- The removable cover of a box that holds a sky-viewing instrument on a lander's tower.
- Datum: centre of the instrument's top face, z = 0 and upward.
- Instrument: 151 mm in x, 202 mm in y, 122 mm deep, all edges chamfered 4 mm.
- The box's other half covers the bottom and both y ends. Its end walls stand 202 mm apart inside, and its floor lies at z = -122.
- The cover closes the top and both x sides.
- Two M4 threads in the instrument's top, at y = -60 and 60. Its view needs a clear opening of 35 mm at the centre.
- Two tower bars, 12 mm wide, run along y above the box at x = -58 and 58. Their undersides lie at z = 3.5.
- Entry at 60 g, then hot gas at up to 460 °C. The box's colour is violet.
- One a year.

Three sides to cover make a U, so one laser-cut blank with two folds does it, in 1.5 mm titanium grade 2. At 154 mm outside, the web would leave the 151 mm instrument no play, and a hood folded slightly narrow wouldn't seat on it. So the web is 155 mm wide outside and 152 mm inside, for 0.5 mm at each side. Its top lies at z = 1.5, 2 mm under the tower bars.

The hood is 201 mm long, so 0.5 mm remains at each end wall. Its sides are 120.5 mm high and stop 3 mm above the floor of the other half, so the web seats on the instrument first. The bends have an inner radius of 3 mm and an outer one of 4.5 mm, and clear the instrument's chamfers. Grade 2 sheet may crack when it is folded cold to less than twice its thickness, and an outer radius of 4 mm would leave only 2.5 mm inside.

A 40 mm hole leaves the view free. Two 4.5 mm holes take the M4 screws; the hood weighs about 0.53 kg, so at 60 g each carries some 160 N. Ceramic paint gives the colour.

The part in build123d (millimetres):

```python
"""Violet hood, drawn upside down: the web's outside lies at z = 0, and the instrument's top at z = 1.5."""

from build123d import *

PANEL_T = 4
CROSS_Y = -60
REAR_Y = 150
VIOLET = (154, 125)
CASE_T, CASE_BEND, CASE_PLAY = 1.5, 4.5, 1  # the bend's outer radius leaves twice the thickness inside
CASE_EYE = (0, 0, 40)
METRIC = {3: (0.5, 3.4, 5.5, 2.5, 6), 4: (0.7, 4.5, 7, 3, 7.5), 5: (0.8, 5.5, 8.5, 4, 9.5), 6: (1, 6.6, 10, 5, 11), 8: (1.25, 9, 13, 6, 14)}
BAY_Y = CROSS_Y + PANEL_T
BAY_L = REAR_Y - BAY_Y
CASE_L = BAY_L - CASE_PLAY


def channel(web, leg, length, t, bend):
    """A folded U along y: the web's outside on z = 0, the legs rising."""
    with BuildPart() as folded:
        with BuildSketch(Plane.XZ):
            with Locations((0, leg)):
                RectangleRounded(web, 2 * leg, bend)
                RectangleRounded(web - 2 * t, 2 * (leg - t), bend - t, mode=Mode.SUBTRACT)
            Rectangle(2 * web, leg, align=(Align.CENTER, Align.MIN), mode=Mode.INTERSECT)
        extrude(amount=length / 2, both=True)
    return folded.part


def case_half(size, holes, *openings):
    with BuildPart() as case:
        add(channel(*size, CASE_T, CASE_BEND))
        if holes[0]:
            with Locations(*holes[0]):
                Hole(METRIC[4][1] / 2, 2 * CASE_T)
        for x, y, d in openings:
            with Locations((x, y)):
                Hole(d / 2, 2 * CASE_T)
        if holes[1]:
            with Locations(*[Plane.YZ.offset(size[0] / 2).location * Pos(y, z) for y, z in holes[1]]):
                Hole(METRIC[4][1] / 2, 2 * CASE_T)
    return case.part


# The web is wider than the box by the play, so that the hood slides over the instrument
VIOLET_HOOD = (VIOLET[0] + CASE_PLAY, VIOLET[1] - CASE_BEND, CASE_L - 2 * CASE_T - CASE_PLAY), ([(0, -60), (0, 60)], [])

result = case_half(*VIOLET_HOOD, CASE_EYE)
```
